A laser beam reaches a robot's cutting head through a chain of mirror blocks. This part joins the last block to the wrist, carries the beam between them and lets the two turn against each other.

- Datum: the block's face. Its M22 × 1 threaded hole is 9.5 mm deep.
- Clear way for the beam: 16 mm, on the axis.
- Two bearings, 20 × 32 × 7 mm, with 4 mm spacers between them, start 86 mm from the datum and end at 104 mm. Their inner rings sit on this part. Their outer rings, open to about 28 mm, must not be touched.
- A nut, M19 × 0.5 and 3 mm thick, clamps the inner rings. Its chamber ends at 108.5 mm.
- A wall of the wrist passes 26 mm from the axis.
- Side load at the datum: 60 N.
- Moving mass: at most 0.3 kg. 60 a year.

Thread, journal and beam way must share one axis, so I turn the whole piece from 6061 bar. It weighs 0.21 kg; in steel it would be about 0.6 kg. It is black anodised.

An 8 mm nose with M22 × 1 screws into the block. The body is 32 mm across for 14 mm, then 38 mm, which leaves 7 mm to the wrist's wall. Its last millimetre drops to 26 mm, so it backs the inner ring and clears the outer one.

The journal is 20.01 mm, a light press fit, and 18 mm long with its thread run-out. The side load bends it with 60 × 86 = 5.2 N m. With the 16 mm bore that is about 11 MPa.

The M19 × 0.5 end stops at 107.5 mm, 1 mm short of the chamber's floor. A slot across it, 3 mm wide and 1 mm deep, takes a key to screw the tube home.

The model, in CadQuery:

```python
"""Last tube."""

import cadquery as cq

KNUCKLE_OUT = 24
KNUCKLE_BORE = 16
GUIDE_CRANK = 95
SPIGOT_THREAD = 22
SPIGOT_NOSE = 8
SWIVEL_TOP = 15
SPIGOT_SHOULDER = 26
SWIVEL_SPACER = 4
SWIVEL_NUT = (24, 3)
SWIVEL_THREAD = 19
SPIGOT_SLOT = (3, 1)
SWIVEL_BEARING = (20, 32, 7)
SWIVEL_L = 2 * SWIVEL_BEARING[2] + SWIVEL_SPACER
SPIGOT_LENGTH = GUIDE_CRANK - KNUCKLE_OUT + SWIVEL_TOP

journal = SPIGOT_LENGTH + SWIVEL_L
end = journal + SWIVEL_NUT[1] + 0.5

bore_r = KNUCKLE_BORE / 2
spigot_r = SPIGOT_THREAD / 2
relief_r = (SPIGOT_THREAD - 1.5) / 2
shoulder_r = SPIGOT_SHOULDER / 2
journal_r = (SWIVEL_BEARING[0] + 0.01) / 2  # the shaft that a bearing is pressed on
undercut_r = (SWIVEL_THREAD - 0.8) / 2
thread_r = SWIVEL_THREAD / 2

edge = 0.4
shoulder_edge = 0.3
journal_edge = 0.3 * (journal_r - undercut_r)

# (radius, z) corners, with the outside corners broken
section = [
    (bore_r + edge, -SPIGOT_NOSE),
    (spigot_r - edge, -SPIGOT_NOSE),
    (spigot_r, -SPIGOT_NOSE + edge),
    (spigot_r, -2),
    (relief_r, -2),
    (relief_r, 0),
    (16 - edge, 0),
    (16, edge),
    (16, 14),
    (19 - edge, 14),
    (19, 14 + edge),
    (19, SPIGOT_LENGTH - 1 - edge),
    (19 - edge, SPIGOT_LENGTH - 1),
    (shoulder_r, SPIGOT_LENGTH - 1),
    (shoulder_r, SPIGOT_LENGTH - shoulder_edge),
    (shoulder_r - shoulder_edge, SPIGOT_LENGTH),
    (journal_r, SPIGOT_LENGTH),
    (journal_r, journal - 1.5 - journal_edge),
    (journal_r - journal_edge, journal - 1.5),
    (undercut_r, journal - 1.5),
    (undercut_r, journal),
    (thread_r, journal),
    (thread_r, end - edge),
    (thread_r - edge, end),
    (bore_r + edge, end),
    (bore_r, end - edge),
    (bore_r, -SPIGOT_NOSE + edge),
]

tube = cq.Workplane("XZ").polyline(section).close().revolve(360, (0, 0, 0), (0, 1, 0))

# for the slotted key
slot = cq.Workplane("XY", origin=(0, 0, end - SPIGOT_SLOT[1])).rect(30, SPIGOT_SLOT[0]).extrude(SPIGOT_SLOT[1])

result = tube.cut(slot)
```
